- Back stop for a plastic tote on a robot's fork, one on each tine.
- Datum: the tine's metal top, below the tote's flat rear wall when the tote stands right; x rearward.
- The tote's floor rests on rubber, 2 mm above the metal. Ribs stand out 16 mm from its wall, starting 11 mm above the metal.
- The tine is 30 mm wide. It has two M4 threads at x = 20, 8 mm to each side of its middle, and its heel rises at x = 56.
- A tote up to 10 mm too far back must still stand flat. One up to 4 mm further must slide forward as it is picked up.
- Friction of tote on rubber: 0.8.
- Load: a 30 kg tote, braked at 1.8 m/s²: 54 N.
- 80 a year.

Here the ramp's angle is what counts. A tote that comes down too far back has its rear edge on the ramp and its front on rubber, roughly half its weight on each. Acetal on the tote's plastic has a friction of about 0.2. At 45 degrees the ramp would push with 0.67 of its share, less than the rubber's 0.8, and the tote would stay tilted. I rise 7 mm in 4, which is 60 degrees and gives 1.15.

The stop's face stands at x = 10, so a tote within that play sits flat. The block is 10 mm high and passes 1 mm under the ribs.

It is 16 mm long and as wide as the tine. Two countersunk M4 screws sit in the middle of the flat top, clear of the ramp. The profile is milled on end from acetal plate, so ramp and faces come in one pass.

CAD program (build123d, mm):

```python
"""Tote locator. The tote's back stop. x = 0 is the face toward the tote; its ramp is steep enough to push the tote along on the rubber."""

from build123d import *

TINE_W = 30
LOCATOR_L = 16
LOCATOR_H = 10
LOCATOR_RAMP = (4, 7)
LOCATOR_PITCH = 16
LOCATOR_SCREW = (LOCATOR_L + LOCATOR_RAMP[0]) / 2
CLEAR = {3: 3.4, 4: 4.5, 5: 5.5, 6: 6.6, 8: 9}
FLAT_HEAD = {4: (8.96, 2.5), 5: (11.2, 3), 8: (17.92, 5)}
DOWN = (0, 0, -1)
SIDES = (-1, 1)
ON_BASE = (Align.CENTER, Align.CENTER, Align.MIN)
CUT = Mode.SUBTRACT


def aim(point, way, x_dir=None):
    """A place whose z points along way."""
    return Location(Plane(point, x_dir or ((0, 1, 0) if abs(way[0]) > 0.9 else (1, 0, 0)), way))


def both(points):
    """Each point on the left and on the right."""
    return [(p[0], s * p[1], *p[2:]) for p in points for s in SIDES]


def boss(points, way, d, height, mode=Mode.ADD):
    with Locations(*[aim(p, way) for p in points]):
        Cylinder(d / 2, height, align=ON_BASE, mode=mode)


def drill(points, way, d, depth):
    boss(points, way, d, depth, CUT)


def countersink(points, way, d, depth):
    """A clearance hole for an ISO 10642 screw."""
    drill(points, way, CLEAR[d], depth)
    with Locations(*[aim(p, way) for p in points]):
        Cone(FLAT_HEAD[d][0] / 2, CLEAR[d] / 2, (FLAT_HEAD[d][0] - CLEAR[d]) / 2, align=ON_BASE, mode=CUT)


def profile(points, plane=Plane.XY):
    """A closed sketch through corners (u, v) or (u, v, radius)."""
    with BuildSketch() as s:
        with BuildLine():
            Polyline(*[p[:2] for p in points], close=True)
        make_face()
        for u, v, r in (p for p in points if len(p) == 3):
            fillet(s.vertices().sort_by_distance((u, v, 0))[0], r)
    face = s.sketch.face()
    return plane * (face if face.normal_at().Z > 0 else -face)


run, rise = LOCATOR_RAMP
with BuildPart() as p:
    extrude(profile([(0, 0), (LOCATOR_L, 0), (LOCATOR_L, LOCATOR_H, 1), (run, LOCATOR_H), (0, LOCATOR_H - rise)], Plane.XZ), amount=TINE_W / 2, both=True)
    countersink(both([(LOCATOR_SCREW, LOCATOR_PITCH / 2, LOCATOR_H)]), DOWN, 4, LOCATOR_H)

result = p.part
```
